One piece must connect the earth pin of several countries' plugs in a universal mains outlet; there are two outlets in each desk socket, so 60,000 a year. It lies on the outlet's inner floor, the datum, under a face plate 27 mm above, and the pins come down on its centre line: round ones of 4 mm at x −11 and −6, 4.8 mm at x 1.6 and up to 7.1 mm at x 9.5, and a flat one, 8 mm along the line and 4 mm thick, at x 11.2. Earth must make before the poles, whose contacts stand 20 mm high, and the earth wire's 6.3 x 0.8 mm push-on terminal joins it below the floor at x 18.2. The floor is 1.8 mm thick, with a slot for the tab. From x −3.6 toward the 4 mm pins, barriers round the poles leave a channel 4 mm wide, and a chock 3 mm high stands in it from x −8.1 to −9.7.

The contact has to be springy and conduct a fault current, and it needs a 0.8 mm tab. I stamp the whole piece from 0.8 mm phosphor bronze in a progressive die, with bend radii of two thicknesses.

Two pairs of leaves rise from the base, one for the pin at x 1.6 and one shared by those at 9.5 and 11.2. They reach 26.8 mm, close under the face plate, so earth makes first. Each pair closes to 1.9 mm, well under the thinnest pin; I estimate 6 N on a 3.9 mm pin, to be tested. Their flared tops lead pins in; the mouth is 6.5 mm wide, so the 7.1 mm pin needs its rounded end to enter.

The two 4 mm pins, only 5 mm apart, share one S-shaped finger, 3.8 mm wide, that stands between them: its upper bulge meets one pin and its lower bend the other.

The far end folds down as the tab, with a 1.65 mm detent hole that the terminal latches in.

CAD program (FreeCAD, mm):

```python
"""Earth contact."""

import math

import FreeCAD as App
import Part
from FreeCAD import Vector

LEAF_T, LEAF_R, LEAF_LEAD = 0.8, 1.6, 0.9
TAB_WIDE, TAB_L, DETENT_D, DETENT_AT = 6.3, 8.1, 1.65, 4  # DIN 46244 tab 6.3 x 0.8 with its detent hole
EARTH_FROM, EARTH_TO, EARTH_LEAVES = -2.9, 16.2, [(-2.5, 5.5), (7, 15.4)]
EARTH_LEAF = (90, 0.8, 11, 19.6, -51, 2.7)  # 1.9 apart, 6.5 ahead of the poles: 6 N on a 3.9 pin, 420 MPa on a 7.1 pin
EARTH_FINGER = (2.6, -81, 16.2, -55, 3.3, 87, 2)  # 7 and 5 N on the two small earth pins, 2 ahead of the poles
EARTH_FINGER_W = 3.8

X, Y = Vector(1, 0, 0), Vector(0, 1, 0)


def strip(across, start, heading, t, r, *runs):
    """The section of a bent strip, from its middle line: straight, bend, straight, ..."""
    steps = [(runs[0], 0)]
    for angle, length in zip(runs[1::2], runs[2::2]):
        half = math.radians(angle) / 2
        chord = 2 * (r + t / 2) * math.sin(abs(half) / 2)
        steps += [(chord, half), (chord, half), (length, 0)]

    x, y = start
    heading = math.radians(heading)
    middle_line = [(x, y, heading)]
    for length, turn in steps:
        x += length * math.cos(heading + turn / 2)
        y += length * math.sin(heading + turn / 2)
        heading += turn
        middle_line.append((x, y, heading))

    right, left = [
        [across * (px - side * math.sin(a)) + Vector(0, 0, py + side * math.cos(a)) for px, py, a in middle_line]
        for side in (-t / 2, t / 2)
    ]
    section = []
    last = left[0]
    for edge in (right, left[::-1]):
        section += [Part.LineSegment(last, edge[0]), Part.LineSegment(edge[0], edge[1])]
        last = edge[1]
        for mid, bend_end, straight_end in zip(edge[2::3], edge[3::3], edge[4::3]):
            section += [Part.Arc(last, mid, bend_end), Part.LineSegment(bend_end, straight_end)]
            last = straight_end
    return Part.Face(Part.Wire([curve.toShape() for curve in section]))


start = EARTH_FROM
end = EARTH_TO
leaves = EARTH_LEAVES
leaf = EARTH_LEAF
finger = EARTH_FINGER
finger_w = EARTH_FINGER_W

middle = LEAF_T / 2
section = strip(X, (start, middle), 0, LEAF_T, LEAF_R, end - start, -90, TAB_L)
tab = section.translated(Y * (-TAB_WIDE / 2)).extrude(Y * TAB_WIDE)
bottom = tab.BoundBox.ZMin
corners = [e for e in tab.Edges if e.BoundBox.ZMax < bottom + 0.01 and e.BoundBox.YLength < 0.01]
tab = tab.makeChamfer(LEAF_LEAD, corners)
detent = Part.makeCylinder(DETENT_D / 2, LEAF_R + 2 * LEAF_T, Vector(end, 0, DETENT_AT - LEAF_R - TAB_L), X)
tab = tab.cut(detent)

section = strip(X, (end, middle), 180, LEAF_T, LEAF_R, end - start + finger[0], *finger[1:])
pieces = [section.translated(Y * (-finger_w / 2)).extrude(Y * finger_w)]

for near, far in leaves:
    section = strip(Y, (0, middle), 0, LEAF_T, LEAF_R, TAB_WIDE / 2, *leaf)
    blade = section.translated(X * near).extrude(X * (far - near))
    end_edges = [e for e in blade.Edges if e.BoundBox.XMax < near + 0.01]
    tip = max(end_edges, key=lambda e: e.CenterOfMass.z)
    blade = blade.makeChamfer(LEAF_LEAD, [tip])  # cuts the top corner at each leaf's low-x end
    pieces += [blade, blade.mirror(Vector(0, 0, 0), Y)]

result = tab.multiFuse(pieces).removeSplitter()
Part.show(result)
```
